Design the piece that carries a fixed front castor ahead of a cart's frame leg. There is one at each side, mirrored in place, so 80 a year.

Datum: the wheel's centre seen from above, y positive to the rear, x positive outboard. The castor's top plate and the leg's top face lie in one plane, and your part sits on both.

- **Castor:** plate 44 x 70 mm, four 5.5 mm holes at x = ±15, y = ±27.
- **Leg:** stainless steel 304 tube, 30 mm wide, centre line at x = 8.5, front end at y = 70, corners rounded by 2 mm. Its top wall has a 9 mm hole under each of the guard's two screws, so a tap can run out there.
- **Toe guard:** a sheet that lies on your part from y = 113 to 224 and is held by M6 screws at x = 8.5, y = 140 and 207. It bends down along the leg's outer side.

Worst load is 610 N up at the wheel, half of the loaded 125 kg cart. Cleanroom use.

This is a cantilever: the wheel pushes up 70 mm ahead of the leg's end, which makes 610 N x 70 mm = 43 N m. A flat plate 54 mm wide and 10 mm thick sees 48 MPa there. At 6 mm it would see 132 MPa and leave less thread for the guard's M6 screws.

I cut it by laser from stainless steel 304, so it welds straight to the leg. The front part is wide enough for the castor's plate. Behind y = 118 it narrows to a 25.5 mm tail that lies on the flat of the leg's top, which leaves a step on each side for the weld. The outer edge steps in by y = 108, before the guard's bend begins. A weld must also run across the leg's end, under the plate, because the wheel's push lifts the plate off the leg there. Held by the tail's welds alone, the plate would bend at y = 118, where 610 N x 118 mm = 72 N m on a width of 25.5 mm makes 169 MPa.

The four castor holes are plain 5.5 mm; the guard's two are tapped M6 after welding. With no countersinks or bends, the same plate turned over serves the left side.

The model, in CadQuery:

```python
"""Wheel plate. Its origin lies over the front wheel; the left one is turned over."""

import cadquery as cq

CLEARANCE = {3: 3.4, 4: 4.5, 5: 5.5, 6: 6.6, 8: 9, 10: 11}


def pm(size):
    return size, -size


def grid(us, vs):
    return [(u, v) for u in us for v in vs]


LEG_X = 397.5
FRONT_X = 389
FRONT_Y = -480
FRONT_HOLES = grid(pm(15), pm(27))
WHEEL_PLATE_T = 10
GUARD_FLANGE_Y = (-367, -256)
GUARD_SCREWS_Y = (-340, -273)

inner, outer, rear = LEG_X - FRONT_X - 13, LEG_X - FRONT_X + 13, GUARD_FLANGE_Y[1] - FRONT_Y
plate = (
    cq.Workplane("XY")
    .polyline([(-27, -36), (27, -36), (27, 102), (outer - 0.5, 108), (outer - 0.5, rear), (inner, rear),
               (inner, 118), (-27, 98)])
    .close()
    .extrude(WHEEL_PLATE_T / 2, both=True)
    .edges("|Z").edges("<Y").fillet(6)
    .faces(">Z").workplane(origin=(0, 0, 0))
    .pushPoints(FRONT_HOLES).hole(CLEARANCE[5])
    .pushPoints([(LEG_X - FRONT_X, y - FRONT_Y) for y in GUARD_SCREWS_Y]).hole(6)
)

result = plate
```
